Design the ring that locks two 12 × 28 × 8 angular contact bearings into their housing on a ball screw, and closes that side against dust. Count lengths outward from the bearings' face. The housing is threaded M30 × 1 from 1 to 9, with a 30.2 mm relief below the thread. The ring may touch only the outer ring, which is solid from 23 to 28 mm in diameter. A spacer 16 mm in diameter turns with the screw from 0 to 6.5 and is the track for a 16 × 24 × 3 lip seal. After it comes a turning locknut, 17 mm across from 6.5 to 9.5 and 22 mm beyond. Thrust toward the ring reaches 1,290 N. 500 a year.

Two jobs share one short ring: clamping the bearings and holding the seal. It is turned from C45 and blackened, with nose, thread and seal seat cut in one chucking so that the nose presses squarely.

The nose is 27.5 mm across and 1.5 long. With the 24 mm seal pocket inside it, it touches the outer ring alone, on about 114 mm² after the edge breaks; 1,290 N gives 11 MPa there.

The seal goes in from the bearing side, into a pocket 3.5 deep, and rests against a web with a 19 mm bore. That bore clears the spacer by 1.5 mm and the locknut's nose by 1 mm a side. At 7 mm long the ring ends 2.5 mm before the locknut's wide part and 2 mm inside the housing. Four 2.5 mm holes on a 24 mm circle take a pin spanner; they are 2 deep in the 3.5 mm web, so they don't open into the seal.

The model, in build123d:

```python
"""Bearing retainer."""

import math
from build123d import *

EDGE_BREAK = 0.3
SEAL_D = 24
WEB_BORE = 19  # of the web that the seal is pressed against
RETAINER_D, RETAINER_L, RETAINER_NOSE_D, RETAINER_NOSE = 30, 7, 27.5, 1.5  # M30 x 1
RETAINER_WEB, PIN_HOLE_D, PIN_HOLE_DEPTH, PIN_HOLE_PCD = 3.5, 2.5, 2, 24
THREAD_CHAMFER = 0.7
UP = (Align.CENTER, Align.CENTER, Align.MIN)
DOWN = (Align.CENTER, Align.CENTER, Align.MAX)
SIDES = (-1, 1)


def grid(length, width):
    return [(a * length / 2, b * width / 2) for b in SIDES for a in SIDES]


def bolt_circle(diameter, height=0, angle=45):
    """Four holes on a circle, each so many degrees from upright."""
    turn = math.radians(angle)
    return [(u, height + v) for u, v in grid(diameter * math.sin(turn), diameter * math.cos(turn))]


def from_above(points, z):
    return Locations(*((x, y, z) for x, y in points))


def from_below(points, z=0):
    return Locations(*(Location((x, y, z), (180, 0, 0)) for x, y in points))


def bore(diameter, depth, lead_in=0.0):
    """A hole down from the current places, with a chamfer at its mouth."""
    Cylinder(diameter / 2, depth, align=DOWN, mode=Mode.SUBTRACT)
    if lead_in:
        Cone(diameter / 2, diameter / 2 + lead_in, lead_in, align=DOWN, mode=Mode.SUBTRACT)


def rims(part, diameter, *heights):
    """The circular edges of that diameter at those heights."""
    return [e for e in part.edges().filter_by(GeomType.CIRCLE)
            if abs(2 * e.radius - diameter) < 0.001 and any(abs(e.arc_center.Z - z) < 0.001 for z in heights)]


with BuildPart() as retainer:
    Cylinder(RETAINER_NOSE_D / 2, RETAINER_NOSE, align=UP)
    with Locations((0, 0, RETAINER_NOSE)):
        Cylinder(RETAINER_D / 2, RETAINER_L - RETAINER_NOSE, align=UP)
    chamfer(rims(retainer, RETAINER_D, RETAINER_NOSE, RETAINER_L), THREAD_CHAMFER)
    with from_below([(0, 0)]):
        bore(WEB_BORE, RETAINER_L)
        bore(SEAL_D, RETAINER_L - RETAINER_WEB, EDGE_BREAK)
    with from_above(bolt_circle(PIN_HOLE_PCD), RETAINER_L):
        bore(PIN_HOLE_D, PIN_HOLE_DEPTH)  # for a pin spanner

result = retainer.part
```
